- Job: a long frame member, top or bottom, of a 0.16 g flapping robot.
- Datum: the rail's middle; x along it, y aft.
- Front posts: tabs 0.16 thick at y = -0.755, from x = 6.70 to 6.90, at both ends.
- Rear posts: tabs 0.16 thick at y = +0.755, from x = 6.75 to 7.25, at both ends.
- Webs: two pegs at x = ±6.40, 0.16 thick, each 0.30 wide, centred on y = ±0.45.
- A 0.28 mm thread crosses at x = 0, round both long edges, and must not wander.
- Stand legs, 1.2 x 0.16, pass up through the lower member at x = ±2.85, middle plane y = -0.32.
- Load: 0.1 N along x and up to 0.18 N mm of bending from each end, alternating at 280 Hz.
- Anchors for a guide are glued flat inside, x = 6.48 to 7.08, y = ±0.655, at both ends.
- Glue fillets, 0.5 in size, lie inside along the posts' outer faces, x = 6.10 to 6.90, and reach out to y = ±1.335, at both ends.
- 40 a year. Mass counts.

Posts, webs and legs all plug straight through this piece, so a flat laser-cut outline does the job. I use 0.16 mm phenolic laminate, 15.4 mm long and 2.4 wide, growing to 3.2 at the ends, where the posts plug in.

Two long slots, each 5.05 x 0.8 mm, take out weight. Their front wall lies at y = -0.40, just where the legs' front face comes, so the legs are glued against it. Two strips 0.8 wide remain. The bending there is 0.18 / (1.6 x 0.16² / 6) = 26 MPa at most.

The tab slots are 0.20 wide and 0.08 longer than the tabs, which leaves room for glue. At the middle a fork reaches out on each side, with a notch 0.32 wide and 0.5 deep for the thread. One outline serves top and bottom; the upper piece just leaves its leg slots empty.

The part in OpenSCAD (millimetres):

```openscad
// Rail.

$fn = 96;

FRAME_T = 0.16;
PLATE_T = 0.09;  // faces of the flexure laminates, which set where the posts stand
BOND_T = 0.0125;  // sheet adhesive in those laminates
STROKE_FILM_T = 0.05;
DRIVE_FILM_T = 0.03;
SLOT_W = FRAME_T + 0.04;  // with room for glue and a sheet 8% over size
TAB_PLAY = 0.08;  // along a slot; the slots need a micromachining laser that holds 0.01
RAIL_L = 15.4;
RAIL_W = 2.4;
PAD_X = 6.05;  // widened rail ends
PAD_W = 3.2;
PAD_FLAT = 0.35;
RAIL_SLOT_X = [0.7, 5.75];
RAIL_SLOT_W = 0.8;
RAIL_SLOT_R = 0.3;
FORK_L = 3.4;  // the forks that hold the waist thread
FORK_W = 0.8;
FORK_R = 0.3;
NOTCH_W = 0.32;
FRONT_TAB_X = [6.7, 6.9];
REAR_TAB_X = [6.75, 7.25];
WEB_X = 6.4;
WEB_PEG = 0.3;  // two into each rail
WEB_PEG_PITCH = 0.9;
CONNECTOR_T = 0.18;
SPACER_T = FRAME_T;
FACE_T = BOND_T + PLATE_T;
STROKE_STRIP_T = STROKE_FILM_T + 2 * FACE_T;
DRIVE_STRIP_T = DRIVE_FILM_T + 2 * FACE_T;
STRIP_GAP = SPACER_T + 2 * BOND_T;
CRANK = (STROKE_STRIP_T + DRIVE_STRIP_T) / 2 + STRIP_GAP;  // film to film: 0.43, or 2,300 rad/m
INPUT_Y = (CONNECTOR_T + DRIVE_FILM_T) / 2 + BOND_T;
STROKE_Y = INPUT_Y + CRANK;
POST_Y = STROKE_Y + (STROKE_STRIP_T + FRAME_T) / 2;

// The nose is an arc across the full width of the pad, out to the end of the rail.
NOSE_H = RAIL_L / 2 - PAD_X - PAD_FLAT;
NOSE_R = (pow(PAD_W / 2, 2) + pow(NOSE_H, 2)) / (2 * NOSE_H);
NOSE_X = RAIL_L / 2 - NOSE_R;
NOSE_A = atan2(PAD_W / 2, PAD_X + PAD_FLAT - NOSE_X);
NOSE_STEPS = 48;


module pad() {
    polygon(concat(
        [[PAD_X, PAD_W / 2], [PAD_X, -PAD_W / 2]],
        [for (i = [0 : NOSE_STEPS])
            let (a = NOSE_A * (2 * i / NOSE_STEPS - 1))
            [NOSE_X + NOSE_R * cos(a), NOSE_R * sin(a)]]
    ));
}

// Rail and forks, with fillets where they meet.
module beam() {
    offset(r = -FORK_R) offset(delta = FORK_R) {
        square([2 * (PAD_X + PAD_FLAT / 2), RAIL_W], center = true);
        square([FORK_W, FORK_L], center = true);
    }
}

module slots() {
    translate([(RAIL_SLOT_X[0] + RAIL_SLOT_X[1]) / 2, 0])
        offset(r = RAIL_SLOT_R) offset(delta = -RAIL_SLOT_R)
            square([RAIL_SLOT_X[1] - RAIL_SLOT_X[0], RAIL_SLOT_W], center = true);
    for (tab = [[FRONT_TAB_X, -POST_Y], [REAR_TAB_X, POST_Y]])
        translate([(tab[0][0] + tab[0][1]) / 2, tab[1]])
            square([tab[0][1] - tab[0][0] + TAB_PLAY, SLOT_W], center = true);
    for (side = [-1, 1])
        translate([WEB_X, side * WEB_PEG_PITCH / 2])
            square([SLOT_W, WEB_PEG + TAB_PLAY], center = true);
}

module plan() {
    difference() {
        union() {
            beam();
            pad();
            mirror([1, 0]) pad();
        }
        slots();
        mirror([1, 0]) slots();
        for (side = [-1, 1])
            translate([0, side * FORK_L / 2])
                square([NOTCH_W, FORK_L - RAIL_W], center = true);
    }
}

linear_extrude(height = FRAME_T) plan();
```
